The arm that comes with a micro servo pushes onto a steel spline and works a pushrod, for which the modeller drills a hole of about 1 mm, 8 to 9 mm from the axis. Heights count from the arm's lowest face: the 21-tooth spline, 4.8 mm over the tips and 4.3 mm at the roots, ends at 2.7 mm, and the servo's case lies 0.7 mm below. An M2 x 4 screw with a 3.5 mm pan head holds the arm down. At stall the shaft gives 0.265 N m, and the arm should have no play on it. It works in damp air; 50,000 are made a year.

Hand drilling and a spline fit without play both suit a tough plastic, so the horn is moulded in PA6. Its socket is 0.03 mm under the spline's size: it pushes on by hand, and the nylon gives enough to grip all 21 teeth. PA6 grows by about 0.7% from dry to room humidity, and more in damp air: 0.7% is 0.03 mm on the spline's 4.8 mm, the whole grip. So the socket's size holds for a horn conditioned to the damp air it works in; the mould allows for the growth, and the socket is gauged after conditioning.

Two pairs of arms, 21.3 and 18.8 mm over the tips, give a choice of direction. The short pair takes a 1 mm hole at 8 mm, with 0.9 mm beyond it; at 9 mm the hole would break through the arm's end. On the long pair a 1 mm hole at 9 mm keeps 1.15 mm of material beyond it. The pull there is 265 / 9 = 29 N. Where the root radius of 2 mm ends, about 4.0 mm out, the arm is 4.4 mm wide and 1.4 mm thick, and bends to about 35 MPa, within damp nylon's strength.

The hub is 6.9 mm across. Above the spline, 0.8 mm of nylon lies under the screw head, in a counterbore 4.1 mm wide. The arms' edges are rounded by 0.45 mm.

The part in FreeCAD (millimetres):

```python
"""Horn, with its lowest face on z = 0. SPLINE_TOP, HORN_TOP and HUB_Z (that face) are heights above the servo's base."""

import math
import FreeCAD as App
import Part
from FreeCAD import Vector

SMALL_R = 0.2
LEAD_IN = 0.3
BREAK = 0.1
SPLINE_TEETH = 21
SPLINE_D = 4.8
SPLINE_ROOT = 4.3
SPLINE_TOP = 32.2
SPLINE_GRIP = 0.03
HORN_TOP = 33.6
HORN_THICK = 1.4
HORN_LONG, HORN_SHORT, LONG_ROOT, SHORT_ROOT, ARM_TAPER = 21.3, 18.8, 4.5, 4.2, 0.3
ARM_END_R, ARM_ROOT_R, HORN_EDGE_R = 1.8, 2.0, 0.45
HUB_D, HUB_Z, COUNTERBORE_D, COUNTERBORE_DEPTH = 6.9, 29.5, 4.1, 0.6
HORN_HOLE = 2.2


def polar(radius, degrees):
    return radius * math.cos(math.radians(degrees)), radius * math.sin(math.radians(degrees))


def edges_at(part, z):
    """The edges whose centre is at height z."""
    return [e for e in part.Edges if abs(e.CenterOfMass.z - z) < 0.001]


def from_axis(edge):
    """The distance of the edge's centre from the z axis."""
    return math.hypot(edge.CenterOfMass.x, edge.CenterOfMass.y)


def serrated(under=0.0):
    """The outline of the output spline, so much under size, with a tooth on +x."""
    step = 360 / SPLINE_TEETH
    tooth = [(SPLINE_ROOT, -0.38), (SPLINE_D, -0.12), (SPLINE_D, 0.12), (SPLINE_ROOT, 0.38)]
    points = [Vector(*polar((d - under) / 2, (k + part) * step), 0) for k in range(SPLINE_TEETH) for d, part in tooth]
    return Part.Face(Part.makePolygon(points + points[:1]))


top = HORN_TOP - HUB_Z
bottom = top - HORN_THICK
middle = top - HORN_THICK / 2

bars = []
for turn, span, root in ((0, HORN_LONG, LONG_ROOT), (90, HORN_SHORT, SHORT_ROOT)):
    tip = root - ARM_TAPER
    half = [(-span / 2, tip / 2), (0, root / 2), (span / 2, tip / 2)]
    points = [Vector(x, -y, bottom) for x, y in half] + [Vector(x, y, bottom) for x, y in reversed(half)]
    bar = Part.Face(Part.makePolygon(points + points[:1])).extrude(Vector(0, 0, HORN_THICK))
    bar.rotate(Vector(0, 0, 0), Vector(0, 0, 1), turn)
    bars.append(bar)
horn = bars[0].fuse(bars[1]).removeSplitter()

# The upright edges are the ones centred at half the thickness
horn = horn.makeFillet(ARM_END_R, [e for e in edges_at(horn, middle) if from_axis(e) > HUB_D])
horn = horn.makeFillet(ARM_ROOT_R, [e for e in edges_at(horn, middle) if from_axis(e) < HUB_D / 2])
horn = horn.makeFillet(HORN_EDGE_R, edges_at(horn, bottom) + edges_at(horn, top))

hub = Part.makeCylinder(HUB_D / 2, middle)
hub = hub.makeFillet(SMALL_R, edges_at(hub, 0))
horn = horn.fuse(hub).removeSplitter()

# The splined socket, under size so that it pushes on by hand and stays without play, with its lead-in
horn = horn.cut(serrated(SPLINE_GRIP).extrude(Vector(0, 0, SPLINE_TOP - HUB_Z)))
horn = horn.cut(Part.makeCone(SPLINE_D / 2 + BREAK, SPLINE_ROOT / 2 - BREAK, LEAD_IN + BREAK))

horn = horn.cut(Part.makeCylinder(HORN_HOLE / 2, top))
horn = horn.cut(Part.makeCylinder(COUNTERBORE_D / 2, COUNTERBORE_DEPTH, Vector(0, 0, top - COUNTERBORE_DEPTH)))

result = horn.removeSplitter()
Part.show(result)
```
